The top of a toy brick motor covers its gears and steadies its output shaft. Take the middle of the cover's lower face as datum; bricks alongside limit it to 24 × 16 × 9.6 mm. The shaft turns at (4, 0) at 70 rpm: a 9.5 mm wheel from z = 5.2 to 8.1, a 6.2 mm ring up to 8.25, then a 4.9 mm journal that leaves through the top. The journal presses sideways with 16 N, and the ring upward with 20 N when a wheel is pulled off. A fixed 1 mm pin at (-1.99, 0.95) ends at z = 9.0 and needs its head held; on it turn a 9.93 mm wheel, z = 1.05 to 4.75, and a 3.75 mm pinion up to 8.1. Screws of 1.2 mm come from below at (±10.4, ±6.4) and reach 3.1 mm in. Two lips on the case below locate the cover: they stand 0.9 mm up into its ends, measure 21.5 × 11.7 mm over their outsides, and pass round the screws at a 1.6 mm radius. 100,000 covers a year.

Moulded ABS, in a straight pull with no slides. The shaft's bore and the pin's seat are formed by one core, so their spacing, which sets the last mesh, doesn't depend on how the mould closes.

The top plate is at 6.4 mm; only a 12 mm boss and a 6.4 mm lobe rise to 9.6, over the wheel and the pin. The journal runs in a 5.0 mm bore, 1.2 mm long: 16 N on it is about 3 MPa. The ring bears on the boss's ceiling at 8.4. The pin's head enters its seat by 0.85 mm.

The room is 21.5 × 11.7 mm at its top, z = 5.2, and its walls open downwards by 0.5°, so it slips over the case's lips with 0.04 mm a side. But the large wheel reaches y = 5.91, so the wall is relieved to a 5.2 mm radius there, which leaves 0.76 mm of it at the lower edge. Screws form their thread in 0.95 mm pilots, in posts with 1 mm of wall. The outside is 0.1 mm inside the grid on each side.

The model, in FreeCAD:

```python
"""Gear cover. The top with its boss and lobe; it carries the shaft's journal and the lay pin's head."""

import math

import FreeCAD as App
import Part
from FreeCAD import Vector

PITCH, STEP, BRICK_PLAY = 8, 9.6, 0.1
STUD_D = 4.8
RECESS_SIZE = (2 * PITCH + STUD_D, PITCH + STUD_D)
BODY_L = 3 * PITCH
BODY_W = 2 * PITCH
DRAFT = 0.5
PLATE = 1.2
CORNER_R = 0.4
EDGE_R = 0.3
PANEL_W, RIB_W, POST_R, COVER_RIB_DRAFT = 14, 1.1, 1.6, 1.5
COVER_H, BOSS_D, LOBE_D = 6.4, 12, 6.4
TICK_W, TICK_DEPTH, TICK_FROM = 0.3, 0.1, 2.9
FIELD_SIZE, FIELD_X, FIELD_DEPTH = (5.4, 14), -8.1, 0.1
DIMPLE_D, DIMPLE_AT, DIMPLE_DEPTH, PIP_D, PIP_H = 1.9, (-3.3, -5.2), 0.25, 0.8, 0.15
ROOM_L = 21.5
ROOM_W = 11.7
BOSS_WALL = 0.95
ROOT_R = 0.2
SCREW_SPAN = RECESS_SIZE
PILOT_D = 0.95
PILOT_DEPTH = 4
MESHES = [(0.2, 9, 38), (0.25, 10, 38), (0.25, 10, 38), (0.3, 10, 30)]
PINION_SHIFT = 0.35
WHEEL_SHIFT = -0.15
CENTRES = [module * ((pinion + wheel) / 2 + PINION_SHIFT + WHEEL_SHIFT) for module, pinion, wheel in MESHES]
OUTPUT_AT = Vector(PITCH / 2, 0, 0)
LOBE_ANGLE = 171
LAY_AT = OUTPUT_AT + Vector(
    CENTRES[3] * math.cos(math.radians(LOBE_ANGLE)), CENTRES[3] * math.sin(math.radians(LOBE_ANGLE)), 0
)
COVER_Z = 2 * STEP
BOSS_Z = 3 * STEP
LAY_TOP_Z = 27.3
CEILING_Z, END_PLAY, TOP_PLAY = BOSS_Z - PLATE, 0.05, 0.15
PIN_D, PIN_L, LAY_PIN_Z = 1, 12.3, 15.9
PIN_PLAY = 0.04
PIN_MOUTH = 0.15
PIN_SEAT_D = 2.1
GEAR_RELIEF_R = 5.2
JOURNAL_D = 4.9
JOURNAL_PLAY = 0.1
Z_AXIS = Vector(0, 0, 1)


def level(z):
    return Vector(0, 0, z)


def edges_at(shape, z):
    return [e for e in shape.Edges if e.BoundBox.ZMin > z - 0.01 and e.BoundBox.ZMax < z + 0.01]


def outline(arcs, z):
    """A closed wire of arcs (x, y, radius, start angle, end angle), joined by straight lines."""
    points = []
    for x, y, r, start, end in arcs:
        angles = [math.radians(a) for a in (start, (start + end) / 2, end)]
        points.append([Vector(x + r * math.cos(a), y + r * math.sin(a), z) for a in angles])
    edges = []
    for i, (first, middle, last) in enumerate(points):
        previous = points[i - 1][2]
        if previous.distanceToPoint(first) > 1e-6:
            edges.append(Part.LineSegment(previous, first).toShape())
        edges.append(Part.Arc(first, middle, last).toShape())
    return Part.Wire(edges)


def drafted(arcs, z, taper=DRAFT):
    """A solid from z down to 0 that narrows away from its outline; with a negative taper, it widens."""
    inset = z * math.tan(math.radians(taper))
    # Clockwise arcs are hollow, and grow where the others shrink
    lower = [(x, y, r - inset if end > start else r + inset, start, end) for x, y, r, start, end in arcs]
    return Part.makeLoft([outline(arcs, z), outline(lower, 0)], True, True)


def rounded_rectangle(length, width, r):
    x, y = length / 2 - r, width / 2 - r
    return [(x, -y, r, -90, 0), (x, y, r, 0, 90), (-x, y, r, 90, 180), (-x, -y, r, 180, 270)]


def end_outline(play=0.0):
    """One end of the body's section, with its two corner posts."""
    x, y = BODY_L / 2 - play - CORNER_R, BODY_W / 2 - play - CORNER_R
    post_x, post_y = SCREW_SPAN[0] / 2, SCREW_SPAN[1] / 2
    return [
        (x, -y, CORNER_R, -90, 0),
        (x, y, CORNER_R, 0, 90),
        (post_x, post_y, POST_R - play, 90, 180),
        (post_x, -post_y, POST_R - play, 180, 270),
    ]


def room_outline():
    """The room inside the walls, with the screw posts in its corners."""
    post_x, post_y = SCREW_SPAN[0] / 2, SCREW_SPAN[1] / 2
    reach = POST_R + CORNER_R
    # Centres of the roundings between a post and the end wall, and between a post and the long wall
    end_x = ROOM_L / 2 - CORNER_R
    end_y = post_y - math.sqrt(reach**2 - (post_x - end_x) ** 2)
    side_y = ROOM_W / 2 - CORNER_R
    side_x = post_x - math.sqrt(reach**2 - (post_y - side_y) ** 2)
    end_angle = math.degrees(math.atan2(post_y - end_y, post_x - end_x))
    side_angle = math.degrees(math.atan2(post_y - side_y, post_x - side_x))
    corner = [
        (end_x, end_y, CORNER_R, 0, end_angle),
        (post_x, post_y, POST_R, 180 + end_angle, 180 + side_angle),
        (side_x, side_y, CORNER_R, side_angle, 90),
    ]
    half = corner + [(-x, y, r, 180 - end, 180 - start) for x, y, r, start, end in reversed(corner)]
    return half + [(-x, -y, r, start + 180, end + 180) for x, y, r, start, end in half]


def boss(z, height, lower_inset, upper_inset, top_r):
    """The round boss over the output gear, and its lobe over the lay pin."""
    # The boss is turned so that its seam lies inside the lobe
    large = Part.makeCone(BOSS_D / 2 - lower_inset, BOSS_D / 2 - upper_inset, height, OUTPUT_AT + level(z))
    large = large.rotated(OUTPUT_AT, Z_AXIS, LOBE_ANGLE)
    lobe = Part.makeCone(LOBE_D / 2 - lower_inset, LOBE_D / 2 - upper_inset, height, LAY_AT + level(z))
    solid = large.fuse(lobe).removeSplitter()
    return solid.makeFillet(top_r, edges_at(solid, z + height))


def hole(diameter, depth, at):
    """A hole going up from its chamfered mouth."""
    r = diameter / 2
    return Part.makeCylinder(r, depth, at).fuse(Part.makeCone(r + PIN_MOUTH, r, PIN_MOUTH, at))


under, ceiling = COVER_H - PLATE, CEILING_Z - COVER_Z
plate_outline = rounded_rectangle(BODY_L - 2 * BRICK_PLAY, BODY_W - 2 * BRICK_PLAY, CORNER_R)
plate = Part.Face(outline(plate_outline, under)).extrude(level(PLATE))
plate = plate.makeFillet(EDGE_R, edges_at(plate, COVER_H))

# Sunk panels between four corner posts, and the round-nosed ribs as two bars across the body
end = drafted(end_outline(BRICK_PLAY), under)
panels = drafted(rounded_rectangle(SCREW_SPAN[0], PANEL_W, CORNER_R), under)
rib = drafted(rounded_rectangle(RIB_W, BODY_W - 2 * BRICK_PLAY, CORNER_R), under, COVER_RIB_DRAFT)
ribs = [rib.translated(Vector(x, 0, 0)) for x in (-PITCH / 2, PITCH / 2)]
cover = plate.multiFuse([panels, end, end.rotated(Vector(0, 0, 0), Z_AXIS, 180)] + ribs).removeSplitter()

# Sunk name field, and a dimple with a pip in it
field_corner = Vector(FIELD_X - FIELD_SIZE[0] / 2, -FIELD_SIZE[1] / 2, COVER_H - FIELD_DEPTH)
cover = cover.cut(Part.makeBox(*FIELD_SIZE, FIELD_DEPTH, field_corner))
dimple_floor = Vector(*DIMPLE_AT, COVER_H - DIMPLE_DEPTH)
cover = cover.cut(Part.makeCone(DIMPLE_D / 2 - DIMPLE_DEPTH, DIMPLE_D / 2, DIMPLE_DEPTH, dimple_floor))
cover = cover.fuse(Part.makeCone(PIP_D / 2, PIP_D / 2 - PIP_H, PIP_H, dimple_floor))

# Boss and lobe, with three ticks a quarter turn apart
boss_h = STEP - COVER_H
cover = cover.fuse(boss(COVER_H, boss_h, 0, boss_h * math.tan(math.radians(2 * DRAFT)), CORNER_R)).removeSplitter()
tick = Part.makeBox(
    BOSS_D / 2 - TICK_FROM, TICK_W, TICK_DEPTH, OUTPUT_AT + Vector(TICK_FROM, -TICK_W / 2, STEP - TICK_DEPTH)
)
for angle in (-90, 0, 90):
    cover = cover.cut(tick.rotated(OUTPUT_AT, Z_AXIS, angle))

# Gear room, eased beside the large wheel, and the room in the boss
relief = Part.makeCone(GEAR_RELIEF_R + under * math.tan(math.radians(DRAFT)), GEAR_RELIEF_R, under, LAY_AT)
room = drafted(room_outline(), under, -DRAFT).fuse(relief).removeSplitter()
room = room.makeFillet(ROOT_R, edges_at(room, under))
cover = cover.cut(room)
room_h = ceiling - under
cover = cover.cut(boss(under, room_h, BOSS_WALL - room_h * math.tan(math.radians(DRAFT)), BOSS_WALL, ROOT_R))

# Seat of the lay pin, bearing of the shaft, and pilot holes of the screws
seat_z = LAY_TOP_Z + END_PLAY - COVER_Z
cover = cover.fuse(Part.makeCylinder(PIN_SEAT_D / 2, ceiling - seat_z, LAY_AT + level(seat_z))).removeSplitter()
cover = cover.cut(hole(PIN_D + PIN_PLAY, LAY_PIN_Z + PIN_L + TOP_PLAY - COVER_Z - seat_z, LAY_AT + level(seat_z)))
cover = cover.cut(hole(JOURNAL_D + JOURNAL_PLAY, PLATE, OUTPUT_AT + level(ceiling)))
for x in (-SCREW_SPAN[0] / 2, SCREW_SPAN[0] / 2):
    for y in (-SCREW_SPAN[1] / 2, SCREW_SPAN[1] / 2):
        cover = cover.cut(hole(PILOT_D, PILOT_DEPTH, Vector(x, y, 0)))

result = cover.removeSplitter()
Part.show(result)
```
